- One half of the smooth outer cover on a robot's first wrist joint, where people may touch it.
- Datum: joint axis at the housing's mouth; z toward its cap. The two halves part on the plane through this axis and the branch's axis.
- Housing and cap: round, 98 mm across at z = 0, 105 at z = 79 and 98 at z = 158. A 94 mm branch leaves at z = 57 with a 5 mm blend and ends 61 mm from the axis. An 86 mm forearm follows.
- An end cover, 103 mm across, begins at z = 150.2 mm.
- The next link turns 0.5 mm below z = 0.
- The cap under the cover is opened for service, so the cover must come off without harm.
- Light knocks, grease and cleaner.
- 100 a year.

A thin shell that follows a barrel and a blended branch has no flat face to fold or mill. A mould would not pay for 100 pieces, so it is sintered in PA12 and painted.

The inside copies the housing with 0.1 mm to spare for double-sided tape, which holds the shell without screws and peels off for service. Since the parting plane contains both axes, the half goes on straight from the side. It stops 0.1 mm short of that plane, which leaves a 0.2 mm gap.

Over the cap the shell is about 1.8 mm thick and narrows to 103 mm, flush with the end cover. Round the housing, from its mouth upward, a 111 mm band stands higher, about 6 mm thick near the mouth and 2.9 mm at the belly. Its edge climbs in steps toward the branch.

There the shell rises into a 105 mm collar. The collar's lip reaches 2.5 mm over the forearm with 0.5 mm clearance and hides the seam.

The rise to the collar begins 17 mm from the joint axis, where the round band is only 105.7 mm wide. A first section of the band's full 111 mm would leave a sharp ledge there, up to 2.7 mm high, where a hand can meet it and grease gathers. The first section is therefore 105 mm wide and starts inside the band. The band's upper edge, a step of 1 to 2 mm, and the collar's outer rim would be sharp too; both are rounded by 0.5 mm. The right half's designer is asked for the same 105 mm section and 0.5 mm roundings, so that the two halves meet flush.

CAD program (build123d, mm):

```python
"""J4 left skin."""

import functools
from types import SimpleNamespace as Sizes
from build123d import *

WRIST_STEP = 125
RUN = 0.2
SEAM = 0.5
NECK_L = Sizes(name="Large", d=150, bore=136, width=10.5, depth=12, screw=4, long=12, count=12, edge=5)
NECK_M = Sizes(name="Medium", d=116, bore=102, width=10.5, depth=12, screw=4, long=12, count=8, edge=5)
NECK_S = Sizes(name="Small", d=98, bore=86, width=8.5, depth=10, screw=3, long=10, count=8, edge=4)
NECK_F = Sizes(name="Forearm", d=86, bore=74, width=9.5, depth=26, screw=3, long=10, count=12, edge=5)
LARGE = Sizes(name="Large", neck=NECK_L, length=194, belly=156, top=134, square=2.6, dish=96, edge=6, cut=152, wall=4.5,
              gear=32, ratio=120, gear_d=142, gear_l=44, ring_l=27, ring_pcd=132, spline_d=110, spline_pcd=100, cup_d=82, bolt=5, bolt_l=45, flange_bolt_l=16,
              case_d=120, stator_d=104, gap_d=62, stack=28, turns=7, case_screw=4, case_screw_l=20,
              shaft=40, shaft_bore=30, bearing="6808", bearing_d=52, brake_d=96, brake_l=20, board_d=88, seal=(35, 42, 4), phases=4.2, preload=340)
MEDIUM = Sizes(name="Medium", neck=NECK_M, length=170, belly=121, top=106, square=2.6, dish=78, edge=5, cut=132, wall=4,
               gear=25, ratio=100, gear_d=110, gear_l=37, ring_l=20, ring_pcd=102, spline_d=85, spline_pcd=77, cup_d=64, bolt=4, bolt_l=35, flange_bolt_l=14,
               case_d=92, stator_d=76, gap_d=46, stack=26, turns=6, case_screw=3, case_screw_l=20,
               shaft=30, shaft_bore=22, bearing="6806", bearing_d=42, brake_d=78, brake_l=16, board_d=88, seal=(25, 32, 4), phases=4.2, preload=210)
SMALL = Sizes(name="Small", neck=NECK_S, length=158, belly=105, top=98, square=2, dish=0, edge=5, cut=114, wall=4,
              gear=20, ratio=100, gear_d=90, gear_l=34, ring_l=17, ring_pcd=84, spline_d=70, spline_pcd=62, cup_d=52, bolt=3, bolt_l=30, flange_bolt_l=12,
              case_d=75, stator_d=60, gap_d=36, stack=22, turns=5, case_screw=3, case_screw_l=20,
              shaft=20, shaft_bore=14, bearing="6804", bearing_d=32, brake_d=60, brake_l=14, board_d=74, seal=(17, 23, 3), phases=3, preload=140)
DISH_DEPTH = 3
PLATE = 1
GEAR_Z = 5
CASE_FLANGE = 7
BEARING_W = 7
LIP = 2
SHIELD = 8
POST_SHORT = 6
POST_LONG = 10
READER = 2
BOARD = 1.6
for size in (LARGE, MEDIUM, SMALL):
    size.case_z = GEAR_Z + size.gear_l
    size.seat_z = size.case_z + CASE_FLANGE
    size.ledge_z = size.seat_z + 2.5 * size.bolt
    size.stator_z = size.case_z + LIP + BEARING_W + 1 + size.turns
    size.shield_z = size.stator_z + size.stack + size.turns + 1 + LIP
    size.case_pcd = (size.case_d + size.stator_d) / 2
    size.lead_z = size.shield_z - 5.5
    size.brake_z = size.shield_z + SHIELD
    size.post_z = size.brake_z + size.brake_l
    size.reader_z = size.post_z + POST_SHORT
    size.control_z = size.reader_z + READER + POST_LONG
    size.power_z = size.control_z + BOARD + POST_LONG
    size.boss_z = size.power_z + BOARD + POST_LONG
    size.tube_d = size.shaft_bore - 2
    size.stub = size.shaft - 1
    size.ring_z = size.reader_z + READER + 1
    size.face_z = size.length - (DISH_DEPTH + PLATE if size.dish else 0.6)
J4_HOUSING = Sizes(size=SMALL, at=57, neck=NECK_F, out=61, blend=5, spigot=True, collar=94)
WRIST_HOUSING = Sizes(size=SMALL, at=J4_HOUSING.at, neck=NECK_S, out=WRIST_STEP - J4_HOUSING.at - SEAM, blend=5, spigot=False, collar=NECK_S.d)
SKIN = Sizes(tape=0.1, band=111, hood=((60, 108.5), (110, 107.5), (150, 103)), step=((-60, 72), (-26, 72, 10), (-6, 92, 10), (22, 92, 10), (42, 118, 10), (60, 118)),
             saddle=((17, 105, 3), (42, 107, 2.25)), collar=105, round=0.5, gap=2.5, lip=2.5, face=3, edge=5, rim=90, ribs=36, rib=(1.6, 3.6), relief=1.2, field=(22, 43), keypad=39)
CUT = Mode.SUBTRACT
BRANCH = Location(Plane((0, 0, 0), x_dir=(0, 0, 1), z_dir=(1, 0, 0)))


def half_section(*corners):
    """The sketch of a turned piece from (diameter, z) corners; a third number chamfers that corner."""
    spots, points = [Vector(c[0] / 2, 0, c[1]) for c in corners], []
    for k, (corner, spot) in enumerate(zip(corners, spots)):
        neighbours = (spots[k - 1], spots[(k + 1) % len(spots)])
        points += [spot + (n - spot).normalized() * corner[2] for n in neighbours] if len(corner) > 2 else [spot]
    return Face(Wire.make_polygon(points))


def disc(d, z0, z1, bore=0, place=Location(), mode=Mode.ADD):
    """A round boss, ring or bore along the z of its place."""
    shape = Solid.make_cylinder(d / 2, z1 - z0, Plane.XY.offset(z0))
    if bore:
        shape = shape.cut(Solid.make_cylinder(bore / 2, z1 - z0, Plane.XY.offset(z0)))
    add(shape.moved(place), mode=mode)


def squircle(width, n):
    """A circle (n = 2) that fills out toward a rounded square as n grows."""
    r = width / 2
    handle = r * (8 * 2 ** (-1 / n) - 4) / 3
    quarter = Edge.make_bezier((r, 0), (r, handle), (handle, r), (0, r))
    return Face(Wire([quarter.rotate(Axis.Z, a) for a in (180, 270, 0, 90)]))


def sections(rows, wall=0):
    return [squircle(width - 2 * wall, n).moved(Pos(0, 0, z)) for z, width, n in rows]


def spot(axis, point, along):
    """A point of an outline drawn across axis: (y, z), (x, z) or (x, y)."""
    u, v = point[:2]
    return Vector(*{"x": (along, u, v), "y": (u, along, v), "z": (u, v, along)}[axis])


def profile(axis, points, span, mode=Mode.ADD):
    """A closed outline, extruded along axis; a third number rounds that corner."""
    face = Face(Wire.make_polygon([spot(axis, p, span[0]) for p in points]))
    for p in points:
        if len(p) > 2:
            face = face.fillet_2d(p[2], [face.vertices().sort_by_distance(spot(axis, p, span[0]))[0]])
    extrude(face, amount=span[1] - span[0], dir=spot(axis, (0, 0), 1), mode=mode)


def branch_d(h):
    return h.collar


def barrel_rows(s):
    shoulder = s.belly - 0.3 * (s.belly - s.top)
    return ((0, s.neck.d, 2), (0.25 * s.length, s.belly - 1, 2), (0.5 * s.length, s.belly, 2),
            (0.75 * s.length, shoulder, (4 + s.square) / 3), (s.length, s.top, s.square))


def tee(rows, h, out):
    """A barrel with a round branch blended into its side."""
    with BuildPart() as skin:
        loft(sections(rows))
        with BuildSketch(Plane(Pos(0, 0, h.at) * BRANCH)):
            Circle(branch_d(h) / 2)
        extrude(amount=out)
        fillet(skin.edges(Select.NEW), h.blend)
    return skin.part


@functools.cache
def skin_shell(forearm):
    """The skin round one wrist joint: a hood over the cap, a band that stands a step higher, and a saddle that rises from the band into the branch's collar."""
    k, h = SKIN, J4_HOUSING if forearm else WRIST_HOUSING
    branch, end, top = Pos(0, 0, h.at) * BRANCH, h.out + (k.lip if forearm else -k.gap), k.hood[-1][0]
    with BuildPart() as shell:
        revolve(half_section((0, 0), (k.band, 0, 1), (k.band, top), (0, top)), Axis.Z)
        profile("y", [(k.step[0][0], -1), *k.step, (k.step[-1][0], -1)], (-k.band, k.band), Mode.INTERSECT)
        fillet(shell.edges().filter_by(GeomType.LINE, reverse=True).filter_by_position(Axis.Z, k.hood[0][0], top), k.round)  # the band's upper edge
        with BuildSketch(Plane.XZ):
            with BuildLine():
                hood = ThreePointArc(*[(d / 2, z) for z, d in k.hood])
                Polyline(hood @ 0, (0, k.hood[0][0]), (0, top), hood @ 1)
            make_face()
        revolve(axis=Axis.Z)
        loft([face.moved(branch) for face in sections([*k.saddle, (end, k.collar, 2)])])  # it starts inside the band, so that no ledge stands out
        fillet(shell.edges().group_by(Axis.X)[-1], k.round)  # the collar's outer rim
        rows = [(z, width + 2 * k.tape, n) for z, width, n in barrel_rows(h.size)]
        add(tee(rows, Sizes(at=h.at, neck=h.neck, collar=branch_d(h) + 2 * k.tape, blend=h.blend), h.out + SEAM), mode=CUT)
        if forearm:
            disc(h.neck.d + 1, h.out, end + 1, place=branch, mode=CUT)
    return shell.part


forearm = True
left = True

with BuildPart() as half:
    add(skin_shell(forearm))
    split(bisect_by=Plane.XZ.offset(RUN / 2))
    if left:
        mirror(about=Plane.XZ, mode=Mode.REPLACE)

result = half.part
```
